Snow leaves a blower's outlet upwards at up to 21 m/s and 18 kg/s, and this piece must guide it up and bend it forward, to a hinged deflector. Heights are from the ground and distances from the vertical axis on which it turns; left is as seen from the front. At its foot it fits over a round collar of 91 mm radius, with M6 bolts at 578 mm, left, right and rear; gear teeth sweep everything below 569 mm. The deflector's cheeks, 148.4 mm apart inside, hinge on M8 bolts 139 mm ahead, at 924 mm, with 2 mm washers between. It swings 40°, and a 6 mm peg, 22 mm from the hinge on the left, must find its end stops here. The peg stands level behind the hinge when the deflector throws highest, and rises as it tips down. A cable bracket takes one M8 bolt on the left, 133 mm ahead and 862 mm up. Ice, grit and salt; 10,000 a year.

An open trough is enough, since the jet presses itself against the back. It also lets the whole piece be pressed from one sheet in one direction: 2 mm DC01, powder coated.

The foot is round at the rear to fit the collar, and starts at 570 mm, above the teeth. Higher up, the trough becomes flat-sided and narrows from 182 to 140 mm inside, so its cheeks fit between the deflector's with the washers.

The back leans 17° forward, then curves at 122 mm about the hinge, so the deflector can follow it at every angle. It stops at 50°. Turning the jet that far pushes with about 2 × 18 × 21 × sin 25° ≈ 320 N. The deflector hangs on this piece too, and can turn the jet on until it is about level, so the three foot bolts and the collar carry up to 2 × 18 × 21 × sin 45° ≈ 535 N. The level jet leaves some 0.48 m above the bolts, which makes 18 × 21 × 0.48 ≈ 180 Nm, or about 2 kN on the rear bolt, 91 mm behind the other two. On 6 × 2 mm of sheet that is about 165 MPa, which DC01 bears, as its tensile strength is at least 270 MPa.

A curved slot in the left cheek, 6.4 mm wide, gives the peg its 40° and both stops. Square holes keep the carriage bolts from turning.

The model, in FreeCAD:

```python
"""Chute."""

from math import cos, radians, sin
import FreeCAD as App
import Part
from FreeCAD import Vector

SHEET = 2
PLATE = 3
NECK = 8.5
CLEAR_6 = 6.6
CHUTE_Y = 285
DECK_Z = 555
COLLAR_R = 91
DECK_TOP = DECK_Z + PLATE
CHUTE_BOLT_Z = 578
HINGE_Z, HINGE_R, CHUTE_LEAN, CHUTE_END, CHUTE_MID, CHUTE_TOP, ANCHOR_Z = 924, 122, 17, 50, 82, 70, 862
HINGE_Y = 146
DEFLECTOR_SWING = 40
LUG_R = 22
SIDES = (-1, 1)


def around(r, angle, centre=(0, 0)):
    return centre[0] + r * cos(radians(angle)), centre[1] + r * sin(radians(angle))


RING_WALL = 3


def chute_form(out):
    """The room in the chute: round at the foot, flat above, and curved about the deflector's hinge."""
    hinge_y, rear = HINGE_Y - CHUTE_Y, COLLAR_R + 0.2
    lean = radians(CHUTE_LEAN)
    hinge = Vector(0, hinge_y, HINGE_Z)
    leaning = App.Placement(hinge, App.Rotation(Vector(1, 0, 0), CHUTE_LEAN))

    def level(y, z):
        return App.Placement(Vector(0, y, z), App.Rotation())

    def section(plane, half, r, back, front):
        w, b, r = half + out, back + out, r + out

        def at(x, y):
            return plane.multVec(Vector(x, y, 0))

        right, left = (w - r, b - r), (-w + r, b - r)
        return Part.Wire([
            Part.LineSegment(at(-w, front), at(w, front)).toShape(),
            Part.LineSegment(at(w, front), at(w, b - r)).toShape(),
            Part.Arc(at(w, b - r), at(*around(r, 45, right)), at(w - r, b)).toShape(),
            Part.LineSegment(at(w - r, b), at(-w + r, b)).toShape(),
            Part.Arc(at(-w + r, b), at(*around(r, 135, left)), at(-w, b - r)).toShape(),
            Part.LineSegment(at(-w, b - r), at(-w, front)).toShape(),
        ])

    def back(below):
        return (HINGE_R + below * sin(lean)) / cos(lean)

    sections = [section(level(0, z), rear, 80, rear, -180) for z in (DECK_TOP, 600)]
    for below, half, r in ((110, CHUTE_MID, 24), (50, CHUTE_MID, 16), (34, CHUTE_TOP, 12)):
        sections.append(section(level(hinge_y, HINGE_Z - below), half, r, back(below), -90))
    sections.append(section(leaning, CHUTE_TOP, 12, HINGE_R, -90))

    duct = Part.makeLoft(sections, True, True)
    bend = Part.Face(section(leaning, CHUTE_TOP, 12, HINGE_R, 20)).revolve(hinge, Vector(1, 0, 0), 90 - CHUTE_LEAN)
    mouth = Part.makeBox(2 * (CHUTE_TOP + out), 150, 60, Vector(-CHUTE_TOP - out, -90, 0))
    mouth.Placement = leaning
    return duct.fuse(bend).fuse(mouth)


def chute_side():
    hinge = (HINGE_Y - CHUTE_Y, HINGE_Z)
    top, middle, foot = (hinge[0] - 22, HINGE_Z + 30), (hinge[0] - 22, HINGE_Z - 70), (-40, 610)

    points = [(-40, 570), (120, 570), (120, 1000), around(150, CHUTE_END, hinge), around(60, CHUTE_END, hinge), top, middle, foot]
    outline = Part.makePolygon([Vector(-200, *p) for p in points + points[:1]])
    side = Part.Face(outline).extrude(Vector(400, 0, 0))
    for point, r in ((top, 15), (middle, 30), (foot, 30)):
        corner = Vector(0, *point)
        edge = min(side.Edges, key=lambda e: e.CenterOfMass.distanceToPoint(corner))
        side = side.makeFillet(r, [edge])
    return side


def stop_slot():
    inner, outer = LUG_R - 3.2, LUG_R + 3.2
    hinge = (HINGE_Y - CHUTE_Y, HINGE_Z)

    def at(r, angle):
        return Vector(0, *around(r, angle, hinge))

    first = Vector(0, *around(3.2, -90, around(LUG_R, 0, hinge)))
    last = Vector(0, *around(3.2, DEFLECTOR_SWING + 90, around(LUG_R, DEFLECTOR_SWING, hinge)))
    outline = Part.Wire([
        Part.Arc(at(outer, 0), at(outer, DEFLECTOR_SWING / 2), at(outer, DEFLECTOR_SWING)).toShape(),
        Part.Arc(at(outer, DEFLECTOR_SWING), last, at(inner, DEFLECTOR_SWING)).toShape(),
        Part.Arc(at(inner, DEFLECTOR_SWING), at(inner, DEFLECTOR_SWING / 2), at(inner, 0)).toShape(),
        Part.Arc(at(inner, 0), first, at(outer, 0)).toShape(),
    ])
    return Part.Face(outline).extrude(Vector(-100, 0, 0))


ANCHOR_Y = HINGE_Y + 6

chute = chute_form(SHEET).common(chute_side()).cut(chute_form(0)).cut(stop_slot())

for x, y, z in [*[(s * CHUTE_TOP, HINGE_Y - CHUTE_Y, HINGE_Z) for s in SIDES], (-CHUTE_MID, ANCHOR_Y - CHUTE_Y, ANCHOR_Z)]:
    neck = Part.makeBox(16, NECK, NECK, Vector(x - 8, y - NECK / 2, z - NECK / 2))
    along = [e for e in neck.Edges if abs(e.Vertexes[0].X - e.Vertexes[1].X) > 1]
    chute = chute.cut(neck.makeFillet(0.8, along))

for a in (0, 90, 180):
    start = Vector(*around(COLLAR_R - RING_WALL - 0.25 - 8, a), CHUTE_BOLT_Z)
    chute = chute.cut(Part.makeCylinder(CLEAR_6 / 2, 16, start, Vector(*around(1, a), 0)))

result = chute.removeSplitter()
Part.show(result)
```
